Four of these hold a motor together, drawing a rear casting, a laminated steel stack and a front casting into one body. From the seat under the head, the bolt passes 6.6 mm holes for 197.7 mm, then meets an M6 × 1 thread in aluminium with 14.5 mm of full thread. The seat is an 11 mm spot face, 33 mm down inside the rear casting, reached only by a straight key. The bolts stand 60 mm from the motor's axis and must stop the joints slipping under 46 N m. The body warms to 105 °C and its joints may settle a little. Yearly need: 80,000.

Friction does the holding. At 4 kN a bolt and a friction of 0.1, four bolts resist 4 × 4,000 × 0.1 × 0.06 = 96 N m, twice what is asked.

The bolt is 210 mm long, so 12.3 mm engages, two diameters for aluminium, and the tip stays short of the thread's end. The last 20 mm is threaded.

The shank is 5.35 mm, the blank size for rolling M6. The thread is the weakest section: 4,000/20.1 = 199 MPa, modest for hardened 23MnB4. The bolt stretches about 0.17 mm, which keeps most of the tension if a joint settles.

It is headed from wire and thread-rolled. The 10 mm head fits the spot face, and its 5 mm hexagon socket takes a long key.

The part in build123d (millimetres):

```python
"""Tie bolt."""

from build123d import *

TIE_L, TIE_SHANK, TIE_ROLLED, TIE_HEAD, TIE_KEY = 210, 5.35, 20, 10, 5  # M6, with the head of ISO 4762, drawn up to 4 kN


def section(profile):
    """A half section (radius, z), to be revolved about z."""
    with BuildSketch(Plane.XZ) as half:
        with BuildLine():
            Polyline(*profile, close=True)
        make_face()
    return half.sketch


TIE_BOLT_HEAD = [(TIE_SHANK / 2, -0.3), (TIE_SHANK / 2 + 0.3, 0), (TIE_HEAD / 2 - 0.3, 0), (TIE_HEAD / 2, 0.3), (TIE_HEAD / 2, 5.5), (TIE_HEAD / 2 - 0.5, 6), (0, 6)]
TIE_SOCKET = 3.3

with BuildPart() as bolt:
    revolve(section([(0, -TIE_L), (6 / 2, -TIE_L), (6 / 2, TIE_ROLLED - TIE_L), (TIE_SHANK / 2, TIE_ROLLED - TIE_L), *TIE_BOLT_HEAD]), Axis.Z)
    with BuildSketch(bolt.faces().sort_by(Axis.Z)[-1]):
        RegularPolygon(TIE_KEY / 2, 6, major_radius=False)
    extrude(amount=-TIE_SOCKET, mode=Mode.SUBTRACT)

result = bolt.part
```
